A 16 kg drone battery is lowered by hand into its bracket, and at one end this piece leads it in and keeps it in line. Measure y from the battery's middle and z from the lower edge of the bracket's end wall, a 3 mm sheet whose inner face is at y = 155 and which ends at z = 149. The battery's end is at y = 148, with an upright recess 64 mm wide at its floor, y = 139, and 68 mm at its mouth. The guide at the other end is 77 mm wide and enters only a wider recess. Once seated, the battery's lid reaches y = 144.5 up to z = 167, and above z = 152 two bumpers leave 56 mm between them. Screws can be driven from outside the wall. It must slide dry in dust and rain, from -20 to 45 °C, and 600 are needed a year.

A sliding guide without grease suggests acetal, and its ribs, bosses and sloped head come out of one mould.

A 3 mm plate, 65 mm wide, runs up inside the recess. A battery turned round can't enter, because the 77 mm guide is too wide for this recess; together they key the battery. Two 3 mm ribs near the edges stand to y = 139.8, so the battery slides on narrow lines with 0.8 mm of play at each end. Their tops are sloped, so that its edge doesn't catch.

Above the wall the plate narrows to 38 mm and passes between the bumpers. Its hollow head leans outward at 30 degrees and ends at z = 195, which opens the mouth by about 10 mm for a hand that can't see the recess. The head's face stays at y = 145, which clears the lid by 0.5 mm while the battery is centred. That is less than the ribs' play, so over the last 25 mm a battery pushed this way slides with its lid on the neck, and its play toward this end is 0.5 mm. The slope leads the lid on, and acetal bears the rubbing.

Four 9 mm bosses bridge the gap to the wall and take thread-forming screws from outside.

The model, in FreeCAD:

```python
"""Key guide. X runs across the battery, Y up, and Z toward the battery, whose middle is at Z = 0.
The end wall's lower edge is at Y = 470, so the brief's y is -Z and its z is Y - 470."""

import FreeCAD as App
import Part
from FreeCAD import Vector
import math


def tan(degrees):
    return math.tan(math.radians(degrees))


BOTH = (-1, 1)
DRAFT = 1.5
WALL = 2.5
TAPPING_PILOT = 3.4
PACK_W = 124
KEY_RECESS = 32
LEDGE_Z = 637
HOLDER_Y = 155
GUIDE_FROM, GUIDE_TOP, GUIDE_TAPER, GUIDE_FACE, GUIDE_T, GUIDE_RIB, BARB_TIP = 474, 621, 12, 145, 3, 139.8, 141.5
GUIDE_SCREWS = [(x * 18, z) for x in BOTH for z in (490, 545)]
FINGER_W = 38
FINGER_TOP = 665
FINGER_BACK = 158
FINGER_SLOPE = 30


def rounded_rect(x0, x1, y0, y1, r, z):
    k = r * (1 - math.sqrt(0.5))
    corners = [
        (Vector(x0, y0 + r, z), Vector(x0 + k, y0 + k, z), Vector(x0 + r, y0, z)),
        (Vector(x1 - r, y0, z), Vector(x1 - k, y0 + k, z), Vector(x1, y0 + r, z)),
        (Vector(x1, y1 - r, z), Vector(x1 - k, y1 - k, z), Vector(x1 - r, y1, z)),
        (Vector(x0 + r, y1, z), Vector(x0 + k, y1 - k, z), Vector(x0, y1 - r, z)),
    ]
    edges = []
    for corner, following in zip(corners, corners[1:] + corners[:1]):
        edges.append(Part.Arc(*corner).toShape())
        edges.append(Part.LineSegment(corner[2], following[0]).toShape())
    return Part.Wire(edges)


def pad(x0, x1, y0, y1, r, start, end, draft):
    """Extrudes a rounded rectangle along Z; it narrows toward the end."""
    by = abs(end - start) * tan(draft)
    wide = rounded_rect(x0, x1, y0, y1, r, start)
    narrower = rounded_rect(x0 + by, x1 - by, y0 + by, y1 - by, max(r - by, 0.5), end)
    return Part.makeLoft([wide, narrower], True, True)


def prism(corners, half):
    """Extrudes a (y, z) outline along X, half to each side."""
    points = [Vector(-half, y, z) for y, z in corners]
    return Part.Face(Part.makePolygon(points + points[:1])).extrude(Vector(2 * half, 0, 0))


def cones(places, d, start, end, draft=DRAFT):
    """Round bosses or cored holes along Z, d across at the start."""
    height = abs(end - start)
    way = Vector(0, 0, math.copysign(1, end - start))
    return [Part.makeCone(d / 2, d / 2 - height * tan(draft), height, Vector(x, y, start), way) for x, y in places]


KEY_HALF = KEY_RECESS + 0.5
TAPER_FROM = GUIDE_TOP - GUIDE_TAPER
NECK_TOP = LEDGE_Z + 4
KEY_EDGE = [
    (KEY_HALF, GUIDE_FROM), (KEY_HALF, TAPER_FROM), (FINGER_W / 2, TAPER_FROM + KEY_HALF - FINGER_W / 2), (FINGER_W / 2, NECK_TOP)]
BARB_Z, RIB_TOP, SLOPE_L = LEDGE_Z + 0.5, TAPER_FROM - 4, 48
GUIDE_SLOPE = [(NECK_TOP, -BARB_TIP), (NECK_TOP + SLOPE_L, -BARB_TIP), (NECK_TOP + SLOPE_L, -BARB_TIP - SLOPE_L * tan(FINGER_SLOPE))]


def guide_head(wall=0):
    """Its slope leads the pack in and lets the lid pass."""
    half = FINGER_W / 2 + 1 - wall
    head = pad(-half, half, BARB_Z + wall, FINGER_TOP - wall, max(3 - wall, 0.5), -GUIDE_FACE, wall - FINGER_BACK, DRAFT)
    if not wall:
        head = head.cut(prism(GUIDE_SLOPE, FINGER_W))
    return head


back = -GUIDE_FACE - GUIDE_T

points = [Vector(x, y, back) for x, y in KEY_EDGE + [(-x, y) for x, y in reversed(KEY_EDGE)]]
plate = Part.Face(Part.makePolygon(points + points[:1])).extrude(Vector(0, 0, GUIDE_T))
plate = plate.makeFillet(4, [
    e for e in plate.Edges if e.BoundBox.ZLength > GUIDE_T / 2 and e.CenterOfMass.y < NECK_TOP - 1])

ribs = []
for s in BOTH:
    x = s * (KEY_HALF - 2.5)
    ribs.append(pad(x - 1.5, x + 1.5, GUIDE_FROM + 7, RIB_TOP, 1.2, -GUIDE_FACE, -GUIDE_RIB, 3))
guide = plate.multiFuse(ribs)
guide = guide.cut(prism([(RIB_TOP + 1, 0.5 - GUIDE_FACE), (RIB_TOP + 1, 1 - GUIDE_RIB), (RIB_TOP - 20, 1 - GUIDE_RIB)], PACK_W))

bosses = cones(GUIDE_SCREWS, 9, back, -HOLDER_Y, 3) + cones(GUIDE_SCREWS, 9, -GUIDE_FACE, -BARB_TIP, 3)
guide = guide.multiFuse(bosses + [guide_head()]).removeSplitter()
guide = guide.cut(guide_head(WALL))
for hole in cones(GUIDE_SCREWS, TAPPING_PILOT + 0.1, -BARB_TIP, -HOLDER_Y, 0.5):
    guide = guide.cut(hole)

result = guide
Part.show(result)
```
